Two of a pocket quadcopter's four rotors turn anticlockwise, seen from above, and need this propeller: about 16 g of lift at 13,600 rpm and 24 g at 16,800 rpm, with 0.3 N and 2.2 mN·m at most. It sits on a plain steel shaft of 1.5 mm (0/−0.025) whose end stands 3.6 mm above the arm's turret at the rear and 5.0 mm in front, and users replace it at home without special tools. The turret is 5 mm across and stands 1.4 mm above the arm's back. The body's flank is 29.5 mm from the shaft's axis, and when the front arms are folded the cover's edge lies 2.5 mm above the shaft's end. It hits furniture and fingers; 400,000 are made a year.

Polypropylene bends in a crash instead of snapping, and moulding makes twisted blades at no extra cost.

- The two blades reach about 28 mm, just inside the flank's 29.5 mm. They are pitched at 25° at 8 mm from the axis, 23° at 18 mm and 20° at the tip, and cambered.
- They are 0.9 mm thick at the root and 0.75 mm at the tip, with round edges of 0.7 mm. Thinner edges would cut the air better, but fill less surely and hurt more.
- Half the lift, 0.15 N at about 18 mm from the hub, bends the neck with under 5 MPa.
- The hub is 3.8 mm across and 4.2 mm high. Its bore is 1.43 mm, +0.025/−0.04, and 2.6 mm deep. It grips by 0.02 to 0.11 mm, enough to hold and still be levered off.
- The hub stays 1 mm above the turret at the rear, and its top 0.9 mm below the cover's edge in front. The blades hang 1.3 mm lower than the hub, and clear the rear arm's back by 1.1 mm.
- Both blades have a B on top near the hub, 2 mm high and raised 0.15 mm. Without it, nothing would tell the part from its mirror image, which the two clockwise rotors carry. Fitted here by mistake, that one blows upward, and the craft tips over at take-off. Users fit the letter that came off; the rotor diagonally opposite has the same one. The mirror image's designer is asked for an A of the same size in the same place, since mirroring this part alone would leave a reversed B there.

The part in CadQuery (millimetres):

```python
"""Propeller B. x runs along the blade; z = 0 is the hub's top, and the shaft's end comes to z = -1.6."""

from math import radians, tan
import cadquery as cq

SHAFT_D = 1.5
PROPELLER_PRESS = 0.07
HUB_D, HUB_H, HUB_RECESS_D, HUB_RECESS_H, HUB_BORE_L = 3.8, 4.2, 2.7, 1, 2.6
LEADING_Y, BLADE_EDGE = 3.2, 0.7  # both edges are round, and as thick as the thinnest wall that fills
BLADE_ROWS = [(0, -1.8, -3.2, -1.8, 0.5, 0.9), (2.8, -1.45, -3.2, -2.4, 0.55, 0.9), (8, -0.95, -6.5, -5.15, 0.75, 0.85), (18, -0.95, -5.05, -4.15, 0.62, 0.8), (28, -0.95, -3.6, -3.2, 0.45, 0.75)]
AEROFOIL = [(0, 0), (0.15, 0.75), (0.35, 1), (0.65, 0.65), (0.85, 0.25), (1, 0)]  # share of the chord, and how far the section swells there
TIP_R, TIP_RAKE, TIP_CORNER_R, HEEL_R = 27.8, 5, 1, 5
LETTER_X, LETTER_RISE = 5, 0.15


def blade_line(row, side):
    """Between the centres of its round edges: a section's upper side (1), camber line (0) or lower side (-1). At the axis both edges lead."""
    radius, lead_z, trail_y, trail_z, camber, thick = row
    start, chord = cq.Vector(LEADING_Y - BLADE_EDGE / 2, lead_z), cq.Vector(trail_y - LEADING_Y + BLADE_EDGE, trail_z - lead_z)
    points = []
    for (u, swell), (_, mirrored) in zip(AEROFOIL, AEROFOIL[::-1]):
        half = (BLADE_EDGE + (thick - BLADE_EDGE) * (swell if radius else (swell + mirrored) / 2)) / 2
        normal = cq.Vector(chord.y + 4 * camber * (1 - 2 * u), -chord.x).normalized()
        points.append(start + chord * u + cq.Vector(0, 4 * camber * u * (1 - u)) + normal * (side * half))
    return points


def blade_section(row):
    shares, reach = [u for u, _ in AEROFOIL], cq.Vector(BLADE_EDGE / 2, 0)
    upper, camber, lower = (blade_line(row, side) for side in (1, 0, -1))
    return (
        cq.Workplane("YZ", origin=(row[0], 0, 0))
        .spline(upper, parameters=shares)
        .threePointArc(camber[-1] - reach, lower[-1])
        .spline(lower[::-1], parameters=[1 - u for u in shares[::-1]])
        .threePointArc(camber[0] + reach, upper[0])
        .wire()
        .val()
    )


def blade():
    (neck_x, _, neck_y, *_), (heel_x, _, heel_y, *_), _, (_, _, end_y, *_) = BLADE_ROWS[1:]
    wing = cq.Workplane()
    for rows in (BLADE_ROWS[:2], BLADE_ROWS[1:3], BLADE_ROWS[2:]):
        wing = wing.union(cq.Solid.makeLoft([blade_section(row) for row in rows]))
    # the tip is raked back toward the leading edge, and the corners are rounded
    lead = LEADING_Y + 0.03
    outline = (
        cq.Workplane()
        .polyline([(-1, lead), (-1, neck_y - 0.05), (neck_x, neck_y - 0.05), (heel_x, heel_y - 0.05), (TIP_R, end_y - 0.08), (TIP_R - (lead - end_y) * tan(radians(TIP_RAKE)), lead)])
        .close()
        .extrude(-2 * HUB_H)
        .edges("|Z").edges(">>X or >>X[-2]").fillet(TIP_CORNER_R)
        .edges("|Z").edges("<Y").fillet(HEEL_R)
    )
    return wing.intersect(outline)


def letter():
    """A raised B, 2 high, that follows the blade's upper side; its head points to the tip. The mirror image needs an A instead."""
    return (
        cq.Workplane(cq.Plane((LETTER_X, 0, 0), (0, -1, 0), (0, 0, 1)))
        .polyline([(-0.65, -1), (0.4, -1), (0.65, -0.75), (0.65, -0.25), (0.45, 0), (0.65, 0.25), (0.65, 0.75), (0.4, 1), (-0.65, 1)])
        .close()
        .pushPoints([(0, -0.4), (0, 0.4)])
        .rect(0.5, 0.4)
        .extrude(-2 * HUB_H)
        .intersect(blade().translate((0, 0, LETTER_RISE)))
    )


def make_propeller_b():
    """Turns anticlockwise, seen from above."""
    propeller = (
        cq.Workplane("XZ")
        .polyline([(0, -HUB_H), (HUB_D / 2 - 0.06, -HUB_H), (HUB_D / 2, -1.4), (HUB_D / 2 - 0.03, 0), (0, 0)])
        .close()
        .revolve(360, (0, 0, 0), (0, 1, 0))
        .edges(">Z")
        .fillet(0.3)
    )
    for part in (blade(), letter()):  # on both blades, for balance
        propeller = propeller.union(part).union(part.rotate((0, 0, 0), (0, 0, 1), 180))
    top = cq.Workplane("XY")
    bottom = cq.Workplane(cq.Plane((0, 0, -HUB_H), (1, 0, 0), (0, 0, -1)))
    return (
        propeller
        .copyWorkplane(top)
        .hole(HUB_RECESS_D, HUB_RECESS_H)
        .copyWorkplane(bottom)
        .cskHole(SHAFT_D - PROPELLER_PRESS, SHAFT_D + 0.4, 90, HUB_BORE_L)  # a push fit, which is levered off
        .copyWorkplane(top)
        .hole(1)
    )


result = make_propeller_b()
```
